The pinched-off end of a copper pump tube sticks out of the end plate of a vacuum capacitor. Its edge is thin, and a knock there lets air in and scraps the unit. Please design the cover.

Heights are from the plate's mounting face. The pinch is a blade 8.9 mm wide, on the plate's axis, and ends 5.5 mm outside the face. Round the tube the plate has a spigot of 12.7 mm diameter, level with the face; it rises from a 14 mm shoulder 2.5 mm below. The cover must go through a 26 mm hole in the customer's bus plate and may stand out 10 mm at most.

It goes on after the drive, when the unit can't be heated above 150 °C, and must stay on at 125 °C. It is at the terminal's RF voltage, so no sharp edges outside. Quantity: 3,000 a year.

The cover only has to take knocks, so thin sheet is enough: a cup deep-drawn from 0.5 mm brass, tumbled and silvered. The blank is about 26.5 mm across for a 14 mm cup, a ratio of 1.9, which soft brass can take.

The outside is 14 mm, flush with the shoulder. That leaves a 13 mm bore over the 12.7 mm spigot, so 0.15 mm a side for an epoxy good to 150 °C. No heat or force reaches the pinch. The cap overlaps the spigot by 2.5 mm.

At 9 mm long it stands 6.5 mm outside the face, and its floor clears the blade by 0.5 mm. The closed end is rounded to 1.5 mm outside and 1 mm inside, which suits the draw and leaves no sharp corner at high voltage.

The part in build123d (millimetres):

```python
"""Cap, closed end down: z = 0 is the outside of its floor, and the plate's mounting face lies at z = 6.5."""

from build123d import *

CAP_D, CAP_L, CAP_R = 14, 9, 1.5
CAP_WALL = 0.5


def rod(d, z0, z1, mode=Mode.ADD):
    """A cylinder on the axis of the piece that is being built."""
    with Locations((0, 0, (z0 + z1) / 2)):
        Cylinder(d / 2, z1 - z0, mode=mode)


def bore(d, z0, z1):
    rod(d, z0, z1, Mode.SUBTRACT)


def rims(piece, *places):
    """The circular edges at each (diameter, height)."""
    circles = piece.edges().filter_by(GeomType.CIRCLE)
    return [e for e in circles for d, z in places if abs(2 * e.radius - d) + (e.arc_center - Vector(0, 0, z)).length < 1e-4]


d = CAP_D
height = CAP_L
wall = CAP_WALL
inner_r = CAP_R - CAP_WALL
hole = 0

with BuildPart() as cup:
    rod(d, 0, height)
    bore(d - 2 * wall, wall, height)
    fillet(rims(cup, (d - 2 * wall, wall)), inner_r)
    fillet(rims(cup, (d, 0)), inner_r + wall)
    if hole:
        bore(hole, 0, wall)

result = cup.part
```
